- Carries heat from half of a 400 W strip heater over the outside of a square stainless vacuum chamber: side wall, roof or floor, and back. A matching piece serves the heater's other half.
- Datum: chamber axis, at the heater's centreline. The chamber is 366 mm square outside, ±2, with 13 mm corner radii. Its back lies 106 behind; the back's edge is set in by 4, welded and dressed round.
- Heater: 38 wide, 305 long, upright, centred on the side wall.
- M6 studs, root flange 7.5: on the side wall at heights 0 and 95, each 29 either side of the centreline, and at 140 on it; on the roof, 100 from the axis.
- M4 stud on the back at mid-height, 130 from the axis. It clamps a temperature sensor.
- Ribs, 12 thick, with welds: centred 105 ahead, all round, and 87 behind, only under the floor and round its two corners; on the back, 60 above and below mid-height.
- It slides on from the side, past the studs on roof and back.
- Up to 300 °C in use. 1,200 a year.

Heat must travel sideways through thin metal, so I use soft 1050 aluminium, 4 mm thick: about ten times the conductance of a 5 mm stainless wall. It is laser cut and bent twice.

- **An angle round one corner only.** Pushed into the corner, it seats on both walls even if the chamber is 2 mm off size. It stops 2 mm short of mid-height, leaving 4 mm to its partner.
- **168 mm long**, from 93 ahead of the heater's centreline to 75 behind. That keeps 6 mm from both ribs, which clears their welds.
- **150 mm wing** on the roof, with an open 10 mm slot so it slides in under the stud's nut position.
- **46 mm tongue** round onto the back, also 150 long, 6 mm clear of the back rib. Its edge is notched for the M4 stud, so the sensor sits on heated metal.
- **10 mm holes** clear the M6 studs' flanges and let the aluminium grow more than the steel.

The model, in CadQuery:

```python
"""Rear spreader."""

import cadquery as cq

BORE = 356
BORE_L = 508
WALL = 5
SHELL = BORE + 2 * WALL
FLANGE_Y = 594
BACK_Y = FLANGE_Y - BORE_L - WALL
RIB_T = 12
RIB_PITCH = 210
RIB_Y = 292
RIB_YS = (RIB_Y, RIB_Y + RIB_PITCH)
BACK_RIB_Z = 60
PERCH_HOLE_Y = 18
CARRIED_YS = (BACK_Y + PERCH_HOLE_Y + 1, RIB_YS[-1])  # the ribs under the floor, on which the chamber stands
HEATER_HOLE_Z = 140
HEATER_YS = [y - RIB_PITCH / 2 for y in RIB_YS]
SPREADER_T, SPREADER_WING, SPREADER_GAP, SPREADER_STUD_X = 4, 150, 6, 100  # the gap clears the ribs' welds
SPREADER_SPLIT = 4  # between a spreader's upper and lower angle: it takes up the chamber's tolerance of 2 either way
SPREADER_W, SPREADER_TONGUE = (pitch - RIB_T - 2 * SPREADER_GAP for pitch in (RIB_PITCH, 2 * BACK_RIB_Z))
SPREADER_OUT = SHELL / 2 + SPREADER_T
SPREADER_HOLE = {4: 8, 6: 10}
BRACE_SPAN = 58
BRACE_ZS = (-95, 0, 95)
LIMITER_STUD = (130, 0)
SIDES = (-1, 1)


def fold(plane, start, end, t):
    """The profile of a wall with a bend and its leg. start, end: where the wall begins and the leg's outer face lies, along the plane's y."""
    outer, tip = 2 * t, SPREADER_OUT - SPREADER_WING
    return (
        plane.moveTo(SPREADER_OUT, start)
        .lineTo(SPREADER_OUT, end - outer)
        .tangentArcPoint((-outer, outer))
        .lineTo(tip, end)
        .lineTo(tip, end - t)
        .lineTo(SPREADER_OUT - outer, end - t)
        .tangentArcPoint((t, -t))
        .lineTo(SPREADER_OUT - t, start)
        .close()
    )


def spreader(rear):
    """An angle of soft sheet round one corner of the chamber, whose axis is z; its heater lies on z = 0, and it ends at z = rear. It is pushed into its corner
    and its nuts draw it onto both walls, whatever the chamber's size. Two lie under each heater, parted where no heat crosses."""
    t, length = SPREADER_T, rear + SPREADER_W / 2
    angle = fold(cq.Workplane("XY", origin=(0, 0, rear - length)), SPREADER_SPLIT / 2, SPREADER_OUT, t).extrude(length)
    holes = (
        cq.Workplane("YZ", origin=(SPREADER_OUT, 0, 0))
        .pushPoints([(z, s * BRACE_SPAN / 2) for z in BRACE_ZS[1:] for s in SIDES] + [(HEATER_HOLE_Z, 0)])
        .circle(SPREADER_HOLE[6] / 2)
        .extrude(-t)
    )
    # an open slot, as it slides on from the side
    slot = cq.Workplane("XZ").slot2D(2 * SPREADER_STUD_X + SPREADER_HOLE[6], SPREADER_HOLE[6]).extrude(-SPREADER_OUT)
    return angle.cut(holes).cut(slot)


t, rear, back = SPREADER_T, HEATER_YS[0] - CARRIED_YS[0] - RIB_T / 2 - SPREADER_GAP, HEATER_YS[0] - BACK_Y + SPREADER_T
wide = (SPREADER_TONGUE - SPREADER_SPLIT) / 2

# a tongue runs round the corner, between the back's ribs
tongue = fold(cq.Workplane("XZ", origin=(0, SPREADER_SPLIT / 2, 0)), rear, back, t).extrude(-wide)
slot = (
    cq.Workplane("XY", origin=(0, 0, back))
    .slot2D(2 * LIMITER_STUD[0] + SPREADER_HOLE[4], SPREADER_HOLE[4])
    .extrude(-t)
)

result = spreader(rear).union(tongue).cut(slot)
```
